- Job: ends the throw of a switch's crank in both directions. A spring throws the crank over, with three contact heads on it, and then holds it against the stop.
- One post stands on each side of the box, on a 3 mm steel plate with a 10.1 mm hole. Datum: the plate's free face.
- The crank's arm is 3 mm thick and lies 9.5 to 12.5 mm from that face. It can float 0.6 mm either way.
- A notch in the arm straddles the post, 22 mm from the crank's pivot. It is cut to give 29° of throw on a 10 mm round.
- Holding load: 157 N of spring at 37.6 mm is 5.9 N·m, or 268 N at the notch. One post may have to take it all, with shock on top.
- Dry indoor air. 3,000 a year.

The post has to meet the notch on an exact diameter and take repeated blows. It is turned from S355, which welds well, plug-welded into its plate and powder-coated with the side, its working end masked.

- **Working end:** 10 mm, as the notch needs. At 9 mm the crank would overrun by 0.5 mm at 22 mm radius, about 1.3° each way.
- **Reach:** the end stands 13.5 mm from the plate, 1 mm past the arm. With the arm floated 0.6 mm inward and a 0.3 mm chamfer on the post, the arm's full thickness still bears.
- **Collar:** 14 mm across and 8 mm long. It seats squarely on the plate, stiffens the post, and stops 1.5 mm short of the arm, more than the float.
- **Spigot:** 10 mm by 2.8 mm, just under the plate's thickness, which leaves room for the weld.

The spigot at the plate's face is the weakest section: 268 N x 11 mm over 98 mm³ is 30 MPa. The rest of the steel's 355 MPa is there for shock.

The model, in build123d:

```python
"""Stop post. z = 0 is the spigot's end; the plate's free face lies at z = 2.8."""

from build123d import *

BOX_W = 180
SHEET = 1.5
THICK = 3
WALL_X = BOX_W / 2 - SHEET
CRANK_X = 73
POST_D = 10
PILOT_L = THICK - 0.2
PAD_X = WALL_X - THICK
UP = (Align.CENTER, Align.CENTER, Align.MIN)


def stepped(*steps):
    """A round piece from z = 0 upward; each step is a diameter and a length."""
    with BuildPart() as piece:
        z = 0
        for d, length in steps:
            with Locations((0, 0, z)):
                Cylinder(d / 2, length, align=UP)
            z += length
        rims = piece.edges().filter_by(GeomType.CIRCLE).sort_by(Axis.Z)
        chamfer(rims[-1], 0.3)
    return piece.part


STOP_STEPS = [(POST_D, PILOT_L), (14, PAD_X - CRANK_X - THICK - 1.5), (POST_D, THICK + 2.5)]

result = stepped(*STOP_STEPS)
```
